Your part closes the rear of a small servomotor and holds the fixed half of its angle sensor. Positions are measured rearward from the motor's mounting face.

The housing ends at 224 mm. It is 126 mm square with a 25 mm square notch at each corner, through which the mounting screws are reached, and has a 96 mm bore. Four M5 tie bolts run through on a 118 mm circle, 22.5° either side of one centre line. Their heads bear at 238.

The sensor's fixed ring is 52 mm across and 16 long, and must lie at 206 to 222. Its turning half sits on the shaft with a 0.5 mm gap all round. The shaft ends at 221 and the brake at 189. Leads pass between sensor and housing. Coolant spray and iron dust reach the outside. Three go into each robot arm, 120 a year.

The sensor's ring lies deep in the housing while the cap sits on its end, so the cap carries a boss that reaches inward. Plate and boss are milled from one 6061 block in two set-ups, which keeps the ring's seat true to the housing.

The plate is 14 mm thick, from 224 to 238, and follows the housing's notched outline so that the mounting screws stay in reach. A spigot of 95.85 mm, 3 long, centres it in the bore.

The boss is 62 mm across and starts at 206. Its seat is 52.12 mm wide and 16 deep, so the ring can be bonded in, and its floor clears the shaft's end by 1 mm. The play in spigot and seat can shift the ring by 0.14 mm at most, well within the 0.5 mm gap.

Four 5.5 mm holes take the tie bolts. A round knob, 38 mm across and 8 high, stands on the outside.

Plate and housing meet on plain milled faces. Fitted dry, they would let coolant spray creep in to the sensor and the brake, so the cap goes on with sealant: an unbroken 2 mm bead of neutral-cure silicone flange sealant round the housing's bare end face, between the bore and the tie bolts, where the face is at least 7 mm wide. The plate's face stays free of paint there too. The tie bolts are tightened before the bead skins over, and squeeze it to a thin film, so the ring keeps its place. Each time the cap comes off, both faces are cleaned and a new bead is laid.

The part in FreeCAD (millimetres):

```python
"""Wrist motor cap."""

import math
import FreeCAD as App
import Part
from FreeCAD import Vector

CLEARANCE = {3: 3.4, 4: 4.5, 5: 5.5, 6: 6.6, 8: 9, 10: 11, 12: 13.5, 16: 17.5, 20: 22, 24: 25}
LEAD_IN = 0.5
MILLED_PLAY = 0.15
GLUE_PLAY = 0.12

# Wrist motor
square, groove, screw = 126, 38, 8
housing_end, length = 224, 238
stator_d = 96
tie_r, tie = 59, 5

MOTOR_SPIGOT_L = 3
TIE_ANGLES = (67.5, 112.5, 247.5, 292.5)
CAP_KNOB = (38, 8)
RESOLVER_D = 52
RESOLVER_Z = (206, 222)


def polar(r, degrees):
    return r * math.cos(math.radians(degrees)), r * math.sin(math.radians(degrees))


def barrel(d, start, end):
    return Part.makeCylinder(d / 2, end - start, Vector(0, 0, start))


def motor_block(start, end):
    """A square with a groove at each corner for the mounting screws."""
    half, g = square / 2, groove
    points = [Vector(x * c - y * s, x * s + y * c, start)
              for c, s in ((1, 0), (0, 1), (-1, 0), (0, -1))
              for x, y in ((half, g), (g, g), (g, half))]
    block = Part.Face(Part.makePolygon(points + points[:1])).extrude(Vector(0, 0, end - start))

    def upright(shape, low, high):
        return [e for e in shape.Edges if e.BoundBox.ZLength > 1
                and low < max(abs(e.CenterOfMass.x), abs(e.CenterOfMass.y)) < high]

    block = block.makeFillet(screw - 0.5, upright(block, g - 1, g + 1))
    return block.makeFillet(3, upright(block, half - 1, half + 1))


CAP_FLOOR, CAP_BOSS_D = 224, 62
RESOLVER_SEAT = (RESOLVER_D + GLUE_PLAY, RESOLVER_Z[1] - RESOLVER_Z[0])


def cap_holes():
    holes = []
    for a in TIE_ANGLES:
        x, y = polar(tie_r, a)
        holes.append(Part.makeCylinder(CLEARANCE[tie] / 2, length - housing_end + 2, Vector(x, y, housing_end - 1)))
    return holes


# The plate's face round the spigot stays plain and unpainted: a bead of silicone sealant closes the joint inside the tie bolts
rim = housing_end - MOTOR_SPIGOT_L
spigot = barrel(stator_d - MILLED_PLAY, rim, housing_end).cut(barrel(stator_d - 8, rim, CAP_FLOOR))
knob = barrel(CAP_KNOB[0], length, length + CAP_KNOB[1])
boss = barrel(CAP_BOSS_D, RESOLVER_Z[0], CAP_FLOOR)
cap = motor_block(housing_end, length).multiFuse([spigot, knob, boss]).removeSplitter()

# The resolver's seat, with its lead-in
seat_d, seat_depth = RESOLVER_SEAT
cap = cap.cut(barrel(seat_d, RESOLVER_Z[0], RESOLVER_Z[0] + seat_depth))
cap = cap.cut(Part.makeCone(seat_d / 2 + LEAD_IN, seat_d / 2, LEAD_IN, Vector(0, 0, RESOLVER_Z[0])))

for hole in cap_holes():
    cap = cap.cut(hole)

result = cap.removeSplitter()
Part.show(result)
```
